Two of these beams tie a transport robot's frame together across its width, directly under the load deck, so 400 are needed a year. Measured from the centre line and down from the deck's underside, each passes through slots 41 mm wide and 30 mm deep in two lengthwise walls at 101.5 to 104 mm on either side, and must end before the side covers' flanges at 251 mm; the rear one also takes the end of a 40 mm wide lengthwise channel at 193 mm on each side. The deck is held to it by an M5 screw from above at 168 mm on each side, and in the worst case 900 N of payload reaches it at 193 mm on each side.

The beam overhangs each wall by 89 mm to the point of load, so the wall sees 900 N x 89 mm = 80 Nm. A channel 40 mm wide and 30 mm deep in 2.5 mm S235 has a section modulus of about 1,060 mm³ at its lower edges. That gives 75 MPa, well under the yield of 235.

I fold it from laser-cut sheet with the open side down. The flat top bears the deck, and the open side lets the press reach the two M5 clinch nuts, which a closed tube would not. The nuts sit under the web, so the deck screws pull them into the sheet.

It is 490 mm long and ends 6 mm short of the cover flanges. Front and rear beams are the same piece.

The model, in CadQuery:

```python
"""Cross beam."""

import cadquery as cq

BEAM_SCREW_X = 168
FRAME_T = 2.5
BEAM_X, BEAM_W, BEAM_H = 245, 40, 30
SIDES = (1, -1)  # right, left
CLINCH = {3: (4.2, 6.3, 1.5), 4: (5.4, 7.9, 2), 5: (6.4, 8.7, 2), 6: (8.7, 11, 4)}  # shank, body, height

inside = (
    cq.Workplane("XY", origin=(0, 0, -BEAM_H))
    .box(2 * BEAM_X, BEAM_W - 2 * FRAME_T, BEAM_H - FRAME_T, centered=(True, True, False))
    .edges("|X and >Z")
    .fillet(FRAME_T)
)

result = (
    cq.Workplane("XY", origin=(0, 0, -BEAM_H))
    .box(2 * BEAM_X, BEAM_W, BEAM_H, centered=(True, True, False))
    .edges("|X and >Z")
    .fillet(2 * FRAME_T)
    .cut(inside)
    .faces(">Z")
    .workplane(origin=(0, 0, 0))
    .pushPoints([(s * BEAM_SCREW_X, 0) for s in SIDES])
    .hole(CLINCH[5][0])
)
```
